A 101 kg field drone stands on two side frames, each with a front and a rear leg. Design one side frame.

- It lies in one plane that leans 7 degrees inward at the top. Measure x forward from the aircraft's middle and z up in this plane, from the centre line of the part that rests on the ground.
- Leg ends: x -288, z 622 behind, sloping 180 outward in 622; x 273, z 517 in front, sloping 85 in 517. Each enters a socket bored 25.1 mm, 42 mm deep, with an M4 cross bolt 26 mm from the end.
- A crossbar is clamped to each leg at z 265, with an M4 bolt through the leg. All four bolts run in the frame's plane, square to the leg, the crossbars' to within 2 degrees.
- A 300 mm spreading disc at x -56 throws granules out sideways, 80 to 100 mm above the ground. Leave them a way out.
- Hard landing: 750 N up at one foot.
- Wet ground, fertiliser. 80,000 a year.

One bent tube can be both legs and the skid, with no joints to corrode. I take 25 x 1.5 mm aluminium 6061, bent as T4, then aged to T6, drilled and powder-coated. The top 42 mm of each leg is masked and stays bare: a coat of 60 to 80 µm would make it at least 25.12 mm, too thick for the 25.1 mm socket.

All six bends lie in one plane and share a 52 mm radius, so one bending tool makes them. The shortest straight between bends is 38 mm, which the clamp can still grip.

Between its two feet the skid rises to 143 mm, with a straight of 240 mm centred near the disc, and the granules pass under it. The feet touch the ground from x -399 to 297.

With 750 N at the rear foot, and no help from the crossbar, the leg bends by about 91 N m at its socket. A section modulus of 614 mm³ makes that 148 MPa, against a yield of about 275. The crossbars' holes are 5.2 mm, which gives the M4 bolts some play.

CAD program (CadQuery, mm):

```python
"""Landing hoop."""

import cadquery as cq

LEG_D = 25
LEG_WALL = 1.5
LEG_BEND = 52
HOOP = [(-288, 622), (-468, 0), (-338, 0), (-207, 143), (78, 143), (217, 0), (358, 0), (273, 517)]
LEG_BOLT_AT = 26
BAR_UP = 265


def leg_top(end):
    """The end of a leg in the hoop's coordinates: z runs down the leg, x along its bolts."""
    top, foot = (cq.Vector(x, 0, z) for x, z in (HOOP[:2] if end == "rear" else HOOP[:-3:-1]))
    down = foot - top
    return cq.Plane(origin=top, xDir=cq.Vector(0, 1, 0).cross(down), normal=down)


def bar_drop(end):
    """How far down the leg its crossbar lies."""
    leg = leg_top(end)
    return (BAR_UP - leg.origin.z) / leg.zDir.z


def cross_hole(place, z, d, across):
    plane = cq.Plane(origin=place.toWorldCoords((0, 0, z)), xDir=place.zDir, normal=place.xDir)
    return cq.Workplane(plane).circle(d / 2).extrude(across, both=True)


path = cq.Wire.makePolygon([(x, 0, z) for x, z in HOOP]).fillet(LEG_BEND)

result = (
    cq.Workplane(leg_top("rear"))
    .circle(LEG_D / 2)
    .circle(LEG_D / 2 - LEG_WALL)
    .sweep(path)
)

for end in ("front", "rear"):
    for z, d in ((LEG_BOLT_AT, 4.5), (bar_drop(end), 5.2)):
        result = result.cut(cross_hole(leg_top(end), z, d, LEG_D))
```
